- Carries the foot of a 16 kg robot arm over a cell's table. Datum: the plate's centre.
- Below: four spacers, 24 mm across and 16 mm high, on a 150 mm square. An M10 screw with a 20 mm washer passes down through each into the table.
- Above: the arm's round foot, 190 mm across and centred. Four M8 screws on a 170 mm circle, on the square's diagonals, reach 8 mm below the foot's face.
- Two 8 mm pins, 16 mm long, locate the foot on the same circle at 0° and 180°. They stand 8 mm proud and must stay in the plate when the arm is lifted off.
- Load: 50 kg with the payload, and a tilting moment of 340 N m in any direction.
- Room: 220 × 220 mm. Solvent drips on it.
- 1,000 a year.

The plate joins two bolt patterns, so it can stay flat: 200 × 200 × 8 mm mild steel, laser cut, with its holes drilled in a jig and the whole zinc plated against the drips.

The M8 threads go right through. Eight millimetres gives them one diameter of engagement, all that the screws can reach. The pin holes are drilled under size and reamed to 7.98 mm after plating, as neither a drill nor the zinc holds that size, so the pins press in and stay. The M10 holes are 11 mm, which leaves play to meet the table's threads.

Tilted over a diagonal, one M10 screw takes 340 / 0.212 = 1.6 kN. It stands 21 mm from the nearest M8, so the plate bends with 34 N m there. Across the 105 mm of metal left beside that hole this is about 30 MPa, far below the steel's yield.

The M10 washers clear the foot's edge by 1 mm. The corners are rounded by 2 mm.

The part in CadQuery (millimetres):

```python
"""Table plate."""

from math import cos, radians, sin
import cadquery as cq

DOWEL_GRIP = 0.02
CLEARANCE = {2: 2.4, 3: 3.4, 4: 4.5, 5: 5.5, 6: 6.6, 8: 8.5, 10: 11}
CORNERS = (45, 135, 225, 315)
TABLE_PLATE = 200
TABLE_PLATE_T = 8
TABLE_PLATE_CORNER = 2
TABLE_BOLTS = 150
FOOT_BOLT_R = 85


def polar(r, angles):
    return [(r * cos(radians(a)), r * sin(radians(a))) for a in angles]


plate = (
    cq.Workplane("XY")
    .box(TABLE_PLATE, TABLE_PLATE, TABLE_PLATE_T, centered=(True, True, False))
    .edges("|Z")
    .fillet(TABLE_PLATE_CORNER)
    .faces(">Z")
    .workplane(origin=(0, 0, TABLE_PLATE_T))
    .tag("top")
    .rarray(TABLE_BOLTS, TABLE_BOLTS, 2, 2)
    .hole(CLEARANCE[10])
    .workplaneFromTagged("top")
    .pushPoints(polar(FOOT_BOLT_R, CORNERS))
    .hole(8)
    .workplaneFromTagged("top")
    .pushPoints(polar(FOOT_BOLT_R, (0, 180)))
    .hole(8 - DOWEL_GRIP)
)

result = plate
```
